Stacked 120 mm long, these sheets form the stator core of a six-pole servo motor, and 1.2 million are used a year. The rotor inside is 56.8 mm across and puts 0.7 T into the gap, turning at 2,000 rpm. Nine coils of 62 turns of 0.9 mm wire each span one pole, with one coil side to a slot. Outside, the stack is held by an aluminium housing bored to 104 mm, which must still grip at 125 °C. A key 5 mm wide and 3 mm high clocks the stack in the housing, with its outer face at 53.3 mm radius.

Nine coils have eighteen sides, so there are eighteen slots. At this volume the sheet comes from a progressive die, in 0.5 mm electrical steel, which suits the 100 Hz of six poles at 2,000 rpm.

The 58 mm bore leaves 0.6 mm to the rotor. One slot pitch there is 10.1 mm, and its flux passes a parallel tooth of 4.6 mm at 0.7 x 10.1 / 4.6 = 1.5 T, just short of heavy saturation. The slots end at 45 mm radius, which leaves a 7 mm yoke. Each has over 120 mm² for 39 mm² of copper plus insulation, and a 2.4 mm mouth for the wire.

The outside is 104.18 mm. The housing outgrows the steel by 0.12 mm at 125 °C, so about 0.06 mm of grip remains. The keyway lies behind a tooth, where it takes least from the yoke, and so do three small notches for lining up the stack.

The model, in build123d:

```python
"""Stator sheet."""

import math
from build123d import *

SHEET_T = 0.5
STATOR_D, STATOR_BORE, STATOR_SHRINK = 104, 58, 0.18  # the aluminium housing takes 0.12 of the shrink away at 125 C
STATOR_KEY_W = 5
STATOR_KEY_H = 3
STATOR_KEY_R = 50.3
STATOR_KEY_ANGLE = 240
STATOR_KEY_GLUE = 0.05
SLOTS, TOOTH_W, SLOT_MOUTH, SLOT_TOP, SLOT_BOTTOM, SLOT_R = 18, 4.6, 2.4, 30.2, 45, 3
STACKING_NOTCH_R = 1


def slot_half_width(r, inset):
    half_angle = math.pi / SLOTS
    return (r * math.sin(half_angle) - TOOTH_W / 2 - inset) / math.cos(half_angle)


def slot_corners(start, end, inset):
    return [(r, side * slot_half_width(r, inset)) for r, side in ((start, -1), (end, -1), (end, 1), (start, 1))]


def slot_outline(start, inset=0.0, z=0.0, turn=0.0):
    """A slot between parallel teeth, from the radius start outward."""
    with BuildSketch(Plane.XY.offset(z).rotated((0, 0, turn))) as sketch:
        Polygon(*slot_corners(start, SLOT_BOTTOM - inset, inset), align=None)
        fillet(sketch.vertices().group_by(Axis.X)[-1], SLOT_R - inset)
    return sketch.sketch


def stator_keyway():
    with BuildSketch() as keyway:
        with PolarLocations(STATOR_KEY_R, 1, STATOR_KEY_ANGLE):
            RectangleRounded(STATOR_KEY_H, STATOR_KEY_W + STATOR_KEY_GLUE, 0.25, align=(Align.MIN, Align.CENTER))
    return keyway.sketch


with BuildPart() as sheet:
    with BuildSketch():
        Circle((STATOR_D + STATOR_SHRINK) / 2)
        Circle(STATOR_BORE / 2, mode=Mode.SUBTRACT)
        with PolarLocations(0, SLOTS, 180 / SLOTS):
            add(slot_outline(SLOT_TOP), mode=Mode.SUBTRACT)
        with PolarLocations(STATOR_BORE / 2, SLOTS, 180 / SLOTS):
            Rectangle(4, SLOT_MOUTH, mode=Mode.SUBTRACT)
        with PolarLocations(STATOR_D / 2, 3, STATOR_KEY_ANGLE + 60):
            Circle(STACKING_NOTCH_R, mode=Mode.SUBTRACT)
        add(stator_keyway(), mode=Mode.SUBTRACT)
    extrude(amount=SHEET_T)

result = sheet.part
```
